The control panel of a canteen stir-fry machine closes the cabinet between worktop and door. 600 a year.

Datum: x from the cabinet's middle, heights from the floor, depth ahead of the cabinet's front flanges.
- End plates: inner faces at x ±299.
- Worktop skirt above: lower edge at 761, inner face 59 ahead.
- Door below: top at 580, front 48 ahead. Its upper M6 pivot is at x -270, 28 ahead, and pulls 13 N sideways.
- Controls at height 691: potentiometer at x -196 (M7 bush, locking tab 7.8 to its right); gas tap at -85 (8 mm spindle, M4 threads 17.5 to each side); 22 mm switch at 14; timer at 119.5.
- Timer, from its middle: board fixings at (±51, ±46); 11 mm keys at (±19, -9), (±12, -36), (±36, -36); 3 mm lamps 12 above the lower four; display 72 x 26, 18 up. A 119 x 114 panel under a sealed film is glued to the face over all of these, and keeps spills out.
- Greasy spills run down the front and are wiped off daily.

One folded strip of 1 mm 304 stainless does the whole job: it stands degreaser, and the laser cuts every control opening in the flat, in register with the others. Four bends across the 598 mm length stiffen it.

The face stands 40 mm ahead of the cabinet. Its top lip turns 18 mm forward and ends 1 mm short of the skirt, which nearly closes the gap under the worktop. At the foot a 25 mm high nose reaches 55 mm ahead, 7 more than the door, so drips fall clear of it. The underside runs back 54 mm and carries the door's pivot in a 6.2 mm hole.

Keys get 12 mm holes and lamps 5 mm, so that a slightly shifted board doesn't jam a key. A 3 mm hole takes the potentiometer's tab and stops it turning. Four 4.2 mm holes take the board's standoffs. The display looks through a 74 x 24 opening.

The part in FreeCAD (millimetres):

```python
"""Fascia. The cabinet's front flanges stand at y = -400, and y runs to the rear."""

import math
import FreeCAD as App
import Part
from FreeCAD import Vector

SHEET = 1
M4_CLEAR = 4.5
STANDOFF_HOLE = 4.2
TOP_X = 300
TOP_Y = 460
BODY_X = TOP_X - SHEET
BODY_FRONT = -400
DOOR_PIVOT = (-270, -428)
HINGE_HOLE = 6.2
FASCIA_Y, FASCIA_TOP, FASCIA_KNEE, FASCIA_LOW = -440, 759.5, 623, 590
NOSE_Y, NOSE_TOP = -455, 615
CONTROL_Z, SPEED_X, GAS_X, BUTTON_X = 691, -196, -85, 14
TIMER_X = 119.5
WINDOW_UP = 18
DISPLAY_W, DISPLAY_H = 72, 26
KEY_D, LAMP_D = 11, 4
KEYS = [(-19, -9), (19, -9), (-36, -36), (-12, -36), (12, -36), (36, -36)]  # from the middle of the timer
LAMPS = [(x, y + 12) for x, y in KEYS[2:]]  # one over each key of the lower row
BOARD_HOLES = [(x, y) for x in (-51, 51) for y in (-46, 46)]
TAP_SCREW_X = 17.5
UP = Vector(0, 0, 1)
FRONT = Vector(0, -1, 0)
RIGHT = Vector(1, 0, 0)
SIDES = (-1, 1)

TIMER = Vector(TIMER_X, FASCIA_Y, CONTROL_Z)
SPEED, GAS, BUTTON = (Vector(x, FASCIA_Y, CONTROL_Z) for x in (SPEED_X, GAS_X, BUTTON_X))


def pierce(d, *places, way=FRONT):
    """Round holes through the sheet at each place."""
    return [Part.makeCylinder(d / 2, 6, place - way * 3, way) for place in places]


def around(middle, points):
    """Places on the front, from points to the right of and above the middle."""
    return [middle + Vector(x, 0, z) for x, z in points]


def line(start, end):
    return Part.LineSegment(start, end).toShape()


def arc(start, middle, end):
    return Part.Arc(start, middle, end).toShape()


def folded(t, half_length, *section):
    """Sheet of thickness t behind its show faces, bent at an inside radius of t.

    The section in y and z runs along x; its show side lies to the left.
    """
    points = [Vector(-half_length, y, z) for y, z in section]
    ways = [(b - a).normalize() for a, b in zip(points, points[1:])]
    behind = [way.cross(RIGHT) * t for way in ways]

    show, back = points[0], points[0] + behind[0]
    first_end = line(back, show)
    show_edges, back_edges = [], []
    for k, corner in enumerate(points[1:-1]):
        way, onward = ways[k], ways[k + 1]
        outside_corner = onward.dot(behind[k]) > 0
        radius = 2 * t if outside_corner else t
        setback = radius * math.tan(way.getAngle(onward) / 2)
        start, end = corner - way * setback, corner + onward * setback
        centre = start + behind[k] * (2 if outside_corner else -1)
        out = (corner - centre).normalize()
        back_start, back_end = start + behind[k], end + behind[k + 1]
        show_edges += [line(show, start), arc(start, centre + out * radius, end)]
        back_edges += [line(back, back_start), arc(back_start, centre + out * (3 * t - radius), back_end)]
        show, back = end, back_end
    show_last, back_last = points[-1], points[-1] + behind[-1]
    show_edges.append(line(show, show_last))
    back_edges.append(line(back, back_last))

    outline = show_edges + [line(show_last, back_last)] + back_edges[::-1] + [first_end]
    return Part.Face(Part.Wire(outline)).extrude(RIGHT * (2 * half_length))


FASCIA_SECTION = [(BODY_FRONT - SHEET, FASCIA_LOW), (NOSE_Y, FASCIA_LOW), (NOSE_Y, NOSE_TOP), (FASCIA_Y, FASCIA_KNEE), (FASCIA_Y, FASCIA_TOP)]

fascia = folded(SHEET, BODY_X, *FASCIA_SECTION, (2 - TOP_Y, FASCIA_TOP))

cuts = pierce(7.3, SPEED)
cuts += pierce(3, SPEED + Vector(7.8, 0, 0))  # the potentiometer's tab
cuts += pierce(12, GAS)
cuts += pierce(M4_CLEAR, *[GAS + Vector(s * TAP_SCREW_X, 0, 0) for s in SIDES])
cuts += pierce(22.2, BUTTON)
cuts += pierce(KEY_D + 1, *around(TIMER, KEYS))
cuts += pierce(LAMP_D + 1, *around(TIMER, LAMPS))
cuts += pierce(STANDOFF_HOLE, *around(TIMER, BOARD_HOLES))
cuts += pierce(HINGE_HOLE, Vector(*DOOR_PIVOT, FASCIA_LOW), way=UP)

window_w, window_h = DISPLAY_W + 2, DISPLAY_H - 2
window_corner = TIMER + Vector(-window_w / 2, -SHEET, WINDOW_UP - window_h / 2)
cuts.append(Part.makeBox(window_w, 3 * SHEET, window_h, window_corner))

result = fascia.cut(cuts)
Part.show(result)
```
